Boards' front edges run along this rail in a 325 mm wide placing module. Heights are above the bed's table, x from the module's middle, y rearward from the board's edge. A belt, 3 x 2, carries boards at 160, y 0.2 to 3.2. Its idler's M6 stud is at x -148.5, height 148. Its one-piece pulley, x 130.5, height 130, turns in the rail by a 14 neck between a 56 tread and a 20 collar. A table edge, 131 wide, at y 3.6 to 6.6, pushes the board's top to 164.6 with up to 245 N. At height 50 end two 16 mm rods, x ±135.5, and a 6 mm screw journal, x 100.5. A sensor, M4, looks in at x 100, height 161.8. The bed has a groove 8.1 wide and 3.5 deep at y -6, two tapped M6 holes at x ±60, y -28, and a camera at y -48. Indoors; 600 a year.

One section runs along the whole 311 mm, so the rail is an extrusion in 6063-T6, sawn and then milled. Its upright is 12 thick. The 10 mm foot points away from the lane, where the lifting table needs the room. A ledge holds the belt up, and a lip 2.4 thick reaches 5 over the board, so that 1.4 of the table's edge works against it. Bent at its root, it sees 245 x 5 / (131 x 2.4² / 6) = 10 N/mm². No round hole that fits the neck would let the pulley in, since tread and collar are both wider. So a 14 mm slot runs in from the rail's end, and the belt's pull keeps the neck at its bottom. A key 8 wide and 3 deep sets the rail in the bed's groove; two M6 hold it. At each end the face falls back 2 mm over 12, so that an incoming board doesn't catch.

The model, in OpenSCAD:

```openscad
// Narrow fixed rail.

$fn = 96;
eps = 0.01;

NARROW = 325;
MODULE_GAP = 5;
FRAME_INSET = 4.5;
CLEARANCE = 6.6;  // for M6
TABLE_Z = 740;
BOARD_Z = 900;
BOARD_L = 240;
BELT_Z = BOARD_Z - TABLE_Z;
BELT_T = 2;
BELT_Y = [0.2, 3.2];
PULLEY_D = 56;  // the large pulleys keep their shaft clear of parts that hang 25 under the board
IDLER_D = 20;
BELT_OVERHANG = 5;  // the belts reach past the rails toward the next module's
LEDGE_SETBACK = 16;  // their ledges end short of the wheels
PULLEY_Z = BELT_Z - BELT_T - PULLEY_D / 2;
IDLER_Z = BELT_Z - BELT_T - IDLER_D / 2;
RAIL_T = 12;
RAIL_TOP = 167;
LIP_Z = 164.6;
LIP_W = 5;
FOOT_T = 10;
FOOT_W = 42;
FOOT_R = 4;
ROD_D = 16;
ROD_Z = 50;
SENSOR_AT = [BOARD_L / 2 - 20, BELT_Z + 1.8];
SIDES = [-1, 1];

RAIL_BOLTS = [for (side = SIDES) [side * 60, -28]];
KEY_W = 8;
KEY_H = 3;
RAIL_KEY_Y = -6;
ROD_SEAT = 8;
FLARE = [12, 2];  // the lane widens by so much at each end of a rail
FLARE_Z = BELT_Z - 1;
PULLEY_NECK = 14;

frame_half = (NARROW - MODULE_GAP) / 2 - FRAME_INSET;
pulley_x = frame_half + BELT_OVERHANG - BELT_T - PULLEY_D / 2;
idler_x = -(frame_half + BELT_OVERHANG - BELT_T - IDLER_D / 2);
lead_x = frame_half - 55;

// Up the rail's inner face, which is y = 0: the belt's ledge and the lip over the board's edge.
ledge = BELT_Y[1] - 0.2;
rail_face = [
    [0, BELT_Z - 6], [ledge, BELT_Z - 6], [ledge, BELT_Z - BELT_T], [0, BELT_Z - BELT_T],
    [0, LIP_Z], [LIP_W, LIP_Z], [LIP_W, RAIL_TOP], [-RAIL_T, RAIL_TOP]
];

// What is cut from each end of the belt's ledge.
ledge_ends = [
    [-frame_half - 5, idler_x + LEDGE_SETBACK],
    [pulley_x - LEDGE_SETBACK, frame_half + 5]
];

// Cuts an (x, z) sketch through the rail's wall.
module through_wall() {
    translate([0, eps, 0])
        rotate([90, 0, 0])
            linear_extrude(RAIL_T + 2 * eps)
                children();
}

module pulley_fork() {
    translate([pulley_x, PULLEY_Z]) {
        circle(d = PULLEY_NECK);
        translate([0, -PULLEY_NECK / 2])
            square([frame_half + 5 - pulley_x, PULLEY_NECK]);
    }
}

module pulley_seats() {
    for (xs = ledge_ends)
        translate([xs[0], 0, BELT_Z - 6 - eps])
            cube([xs[1] - xs[0], 5, 6 + eps]);
    through_wall() {
        pulley_fork();
        translate([idler_x, IDLER_Z])
            circle(d = 6);
    }
}

// From beyond each end of the rail, through its face and its lip.
module flares() {
    run = FLARE[0];
    rise = FLARE[1];
    for (side = SIDES) {
        start = [side * (frame_half + run), -2 * rise];
        end = [side * (frame_half - 4 * run), 3 * rise];
        translate([0, 0, FLARE_Z])
            linear_extrude(RAIL_TOP - FLARE_Z + eps)
                polygon([start, end, [start[0], end[1]]]);
    }
}

module fixed_rail_section() {
    polygon(concat(
        [[0, 0]],
        rail_face,
        [for (i = [0 : 24])
            let (a = -90 * i / 24)
            [-RAIL_T - FOOT_R + FOOT_R * cos(a), FOOT_T + FOOT_R + FOOT_R * sin(a)]],
        [[-FOOT_W, FOOT_T], [-FOOT_W, 0]]
    ));
    translate([RAIL_KEY_Y - KEY_W / 2, -KEY_H])
        square([KEY_W, KEY_H + eps]);
}

difference() {
    rotate([90, 0, 90])
        linear_extrude(2 * frame_half, center = true)
            fixed_rail_section();

    pulley_seats();
    flares();

    // rod seats
    for (side = SIDES)
        translate([side * (frame_half - 20), eps, ROD_Z])
            rotate([90, 0, 0])
                cylinder(d = ROD_D - 0.04, h = ROD_SEAT + eps);

    // lead and sensor
    through_wall() {
        translate([lead_x, ROD_Z])
            circle(d = 6);
        translate(SENSOR_AT)
            circle(d = 4);
    }

    for (seat = RAIL_BOLTS)
        translate([seat[0], seat[1], -eps])
            cylinder(d = CLEARANCE, h = FOOT_T + 2 * eps);
}
```
